A joint drive has a greased reducer right beside its motor. This part keeps the grease out of the windings. It stays with the motor half when the drive is pulled apart along its axis. z = 0 is a shoulder on the motor's carrier, plus toward the reducer.

- Carrier: 25 mm seat, 0.8 mm long, in front of a 31 mm shoulder.
- Reducer's fixed ring: 85 mm outside, from z = 7 to 17, with 0.5 mm edge chamfers. Seal on it.
- Screw heads on that ring reach z = 3 and lie within 82 mm diameter.
- The spinning hub ends at z = 1.8. Its set screw, at z = 4.2 and angle 0°, must be reached with a key after this part is fitted, and the way closed again.
- The surrounding bore is 101.5 mm; a thin sensor lead also passes there.
- No load but the seal's squeeze.
- 90 a year.

This is a shallow cup, turned from 6061, with its skirt, seal groove and seat cut in one chucking so that the seal runs true to the carrier.

The floor is only 0.8 mm thick, because the spinning hub ends 1.8 mm from the shoulder. That leaves 1 mm between them. The floor's 25.04 mm hole drops over the carrier's seat and is bonded there.

The skirt is 85.2 mm inside and reaches z = 11.3, so it overlaps the fixed ring by 4.3 mm. A groove 2 mm wide and 87.3 mm across holds a 1.5 mm O-ring. The space over the ring is 1.15 mm, a squeeze of 23 %. The joint slides apart along the axis.

The skirt is 2 mm thick, which leaves 0.95 mm behind the groove. At 89.2 mm outside it leaves 6 mm for the sensor lead. An M4 hole at z = 4.2 lets the key in, and a set screw then plugs it.

The model, in CadQuery:

```python
"""Grease shield. The carrier's shoulder, z = 0 in the brief, is at z = 69.8 here, and the reducer lies toward -z."""

import cadquery as cq

LEAD = 0.5  # lead-in chamfer
SLIP = 0.04  # play on the carrier's seat, added to the hole

SET_SCREW_Z = 65.6
SHIELD_D, SHIELD_BORE, SHIELD_Z, SHIELD_T, SHIELD_SEAT_D = 89.2, 85.2, 58.5, 0.8, 25  # a cup on the motor's carrier that shuts the reducer's room
SHIELD_CORD_Z = 60.5
SHIELD_GROOVE_D = 87.3
SHIELD_GROOVE_W = 2
CARRIER_Z = 69

shield = (
    cq.Workplane("XY", origin=(0, 0, SHIELD_Z))
    .circle(SHIELD_D / 2)
    .extrude(CARRIER_Z + SHIELD_T - SHIELD_Z)
    .edges("%CIRCLE")
    .chamfer(LEAD)
    .faces("<Z")
    .workplane(origin=(0, 0, SHIELD_Z))
    .hole(SHIELD_BORE, CARRIER_Z - SHIELD_Z)
    .faces("<Z")
    .edges(cq.selectors.RadiusNthSelector(0))
    .chamfer(0.3)
    .faces(">Z")
    .workplane(origin=(0, 0, CARRIER_Z + SHIELD_T))
    .hole(SHIELD_SEAT_D + SLIP)
)

groove = (
    cq.Workplane("XY", origin=(0, 0, SHIELD_CORD_Z))
    .circle(SHIELD_GROOVE_D / 2)
    .extrude(SHIELD_GROOVE_W / 2, both=True)
)

# a key reaches the spinning hub's set screw here; a second set screw then plugs the hole
port = (
    cq.Workplane("YZ", origin=(SHIELD_D / 2, 0, SET_SCREW_Z))
    .circle(4 / 2)
    .extrude(-(SHIELD_D - SHIELD_BORE))
)

result = shield.cut(groove).cut(port)
```
